A splined rod, 9.525 mm across, slides out of the front of an actuator. Your part guides it, stops it at both ends, and sets the preload of the motor's front bearing.

Stations are from the mounting face, positive to the rear:
- The housing has an M27 x 1 thread from 9 to 35, then a 28 bore. The bearing's face is at 37.5, and a spring washer between needs a 0.5 gap.
- A lock nut needs the same thread on your part, forward to station 0.
- A plastic spline bush, 15 across and 9 long, is moulded into the front end. It shrinks, and must not turn under 0.55 N m, the motor's torque in a stall.
- At full extension a steel washer on the rod, 18 across, must stop at 13.45.
- At home a ring, 19 across, must stop at -17.5.

Either stop may see 1,440 N in a stall. Fitters set the depth with a 27 mm spanner. 1,000 a year.

Two stop faces, a thread and a bush seat, all round one axis: a turned part. I use 6061-T6 bar and turn bore, outside and thread in one chucking, then anodise it black.

The stations give a length of 54.5. The front 15.5 is 28 across, with two flats 27 apart for the spanner. A 2 mm relief follows, then 35 mm of thread, so the lock nut can run on from the rear.

Inside, a 20 bore lets the washer pass. It ends 30.95 from the front in a shoulder round a 12 mm throat. The washer lands on 141 mm² there, so a stall gives 10 MPa.

The bush fills a seat 15 across and 9 deep, and four radial holes of 4 mm, countersunk to 6 outside. As the plastic shrinks, its heads draw tight into the countersinks. That centres the bush and keeps it from turning. The wall under the thread is 3.5 less the thread's depth.

CAD program (FreeCAD, mm):

```python
"""Guide sleeve. The bush sits on the front end of its throat; the stop washer meets the rear end.
Built from its front end: z = 0 is station -17.5, and +Z points to the rear."""

import FreeCAD as App
import Part
from FreeCAD import Vector

LEAD_IN = 0.3
HOUSING_L = 46
SHEET_T, STATOR_SHEETS = 0.5, 44  # the thickness includes the strip's bonding varnish
STACK_L = SHEET_T * STATOR_SHEETS
BELL_L = 11
BELL_BACK_T = 2.5
REAR_BEARING_W = 9
WAVE_GAP = 0.5
SLEEVE_D, SLEEVE_OUT, SLEEVE_AF, SLEEVE_FLAT_L = 28, 17.5, 27, 9.5
SLEEVE_THREAD_D = 27
SLEEVE_HEAD_L = 15.5
SLEEVE_RELIEF_W = 2
SLEEVE_THROAT, SLEEVE_BORE, SLEEVE_PILOT_D, SLEEVE_PILOT_L = 12, 20, 25.6, 2
SPOT_D, SPOT_Z = 6, 6
LUG_D = 4
BUSH_D = 15
BUSH_L = 9
STROKE = 19.05
SPLINE_L = 50
STATOR_X = HOUSING_L
BELL_X = STATOR_X + STACK_L
REAR_X = BELL_X + BELL_L
MIDDLE_X = STATOR_X + STACK_L / 2
REAR_BEARING_X = REAR_X - BELL_BACK_T - REAR_BEARING_W
TUBE_L = 2 * (REAR_BEARING_X + REAR_BEARING_W - MIDDLE_X)
TUBE_X = MIDDLE_X - TUBE_L / 2
SLEEVE_L = SLEEVE_OUT + TUBE_X - WAVE_GAP
SLEEVE_THREAD_Z = SLEEVE_HEAD_L + SLEEVE_RELIEF_W
SLEEVE_STOP_Z = SPLINE_L - STROKE

ORIGIN, Y_AXIS, Z_AXIS = Vector(0, 0, 0), Vector(0, 1, 0), Vector(0, 0, 1)


def half_section(points):
    """A lathe profile of (radius, z) points, to be revolved about Z."""
    corners = [Vector(r, 0, z) for r, z in points]
    return Part.Face(Part.makePolygon(corners + corners[:1]))


def bush_lugs():
    """Four countersunk radial holes in the sleeve, which the bush fills. As it shrinks it draws these heads tight, and they keep it centred."""
    sink = (SPOT_D - LUG_D) / 2
    # the countersink runs on past the sleeve's surface, for a clean cut
    lug = half_section([(0, BUSH_D / 2 - 1), (LUG_D / 2, BUSH_D / 2 - 1), (LUG_D / 2, SLEEVE_D / 2 - sink),
                        (SPOT_D / 2 + sink, SLEEVE_D / 2 + sink), (0, SLEEVE_D / 2 + sink)]).revolve(ORIGIN, Z_AXIS, 360)
    lug = lug.rotated(ORIGIN, Y_AXIS, 90)
    return [lug.rotated(ORIGIN, Z_AXIS, k * 90).translated(Vector(0, 0, SPOT_Z)) for k in range(4)]


outside, thread, pilot, shoulder = SLEEVE_D / 2, SLEEVE_THREAD_D / 2, SLEEVE_PILOT_D / 2, SLEEVE_L - SLEEVE_PILOT_L
lugs = bush_lugs()
sleeve = half_section([(BUSH_D / 2, 0), (outside - LEAD_IN, 0), (outside, LEAD_IN), (outside, SLEEVE_HEAD_L), (pilot, SLEEVE_HEAD_L),
                       (pilot, SLEEVE_THREAD_Z), (thread, SLEEVE_THREAD_Z), (thread, shoulder - thread + pilot), (pilot, shoulder),
                       (pilot, SLEEVE_L), (SLEEVE_BORE / 2, SLEEVE_L), (SLEEVE_BORE / 2, SLEEVE_STOP_Z), (SLEEVE_THROAT / 2, SLEEVE_STOP_Z),
                       (SLEEVE_THROAT / 2, BUSH_L), (BUSH_D / 2, BUSH_L)]).revolve(ORIGIN, Z_AXIS, 360)
flat = Part.makeBox(SLEEVE_D, SLEEVE_D, SLEEVE_FLAT_L, Vector(SLEEVE_AF / 2, -SLEEVE_D / 2, 0))
flats = [flat.rotated(ORIGIN, Z_AXIS, angle) for angle in (45, 225)]
for tool in lugs + flats:
    sleeve = sleeve.cut(tool)

result = sleeve.removeSplitter()
Part.show(result)
```
